- A pool robot would float without added weight. It needs 0.45 to 0.55 kg more, low and near the front, so that it just sinks.
- The weight goes inside the sealed, dry motor box. Datum: x from the centreline, y rearward from the front axle, z from the floor, in mm.
- Two bosses at x ±22, y 38 end at z 29 and take 3.5 × 32 screws from above.
- Free room: x ±67, y 22.6 to 54.5, z 29 to 56. Ribs of the box stand before it and the battery behind it. The drive motors hang above, from x ±30 outward, and slide out to there over the middle.
- It mustn't shift when the robot is dropped or turned on its nose.
- Some damp may be shut in with it.
- 50,000 a year, at the lowest cost.

The free room is about 115 cm³. Concrete at 2.4 g/cm³ would give only 0.28 kg there, so it has to be metal, and steel is the cheap one.

A piece of flat bar needs no tool: 84 × 30 × 25 mm less two holes is 62 cm³, or 0.49 kg. Standard bar sets the section, and the saw sets the weight. If the robot proves too light or heavy, only the cut length changes.

Two 4.2 mm holes, drilled in a jig at 44 mm centres, pass the 3.5 mm screws with room for both parts' tolerances. The bar stands on the bosses at z 29 and ends at z 54, 2 mm short of the limit. The screw heads stand about 3 mm higher, to z 57, in the gap between the motors. So the screws go in after the motors, which would strike the heads on their way.

Tumbling takes off the saw's burrs, which could cut a lead. Zinc plating is enough against shut-in damp.

CAD program (FreeCAD, mm):

```python
"""Ballast. The origin is the middle of its underside, which lies at x 0, y 38, z 29 in the robot."""

import FreeCAD as App
import Part
from FreeCAD import Vector

SIDES = (1, -1)


def both(points):
    """The points and their mirror images in x."""
    return [(s * p[0], *p[1:]) for p in points for s in SIDES]


BALLAST = (84, 30, 25)
BALLAST_AT = (0, 38)
BALLAST_HOLE = 4.2
BALLAST_SCREWS = both([(22, BALLAST_AT[1])])

length, width, height = BALLAST
bar = Part.makeBox(length, width, height, Vector(-length / 2, -width / 2, 0))
for x, _ in BALLAST_SCREWS:
    bar = bar.cut(Part.makeCylinder(BALLAST_HOLE / 2, height + 2, Vector(x, 0, -1)))

result = bar
Part.show(result)
```
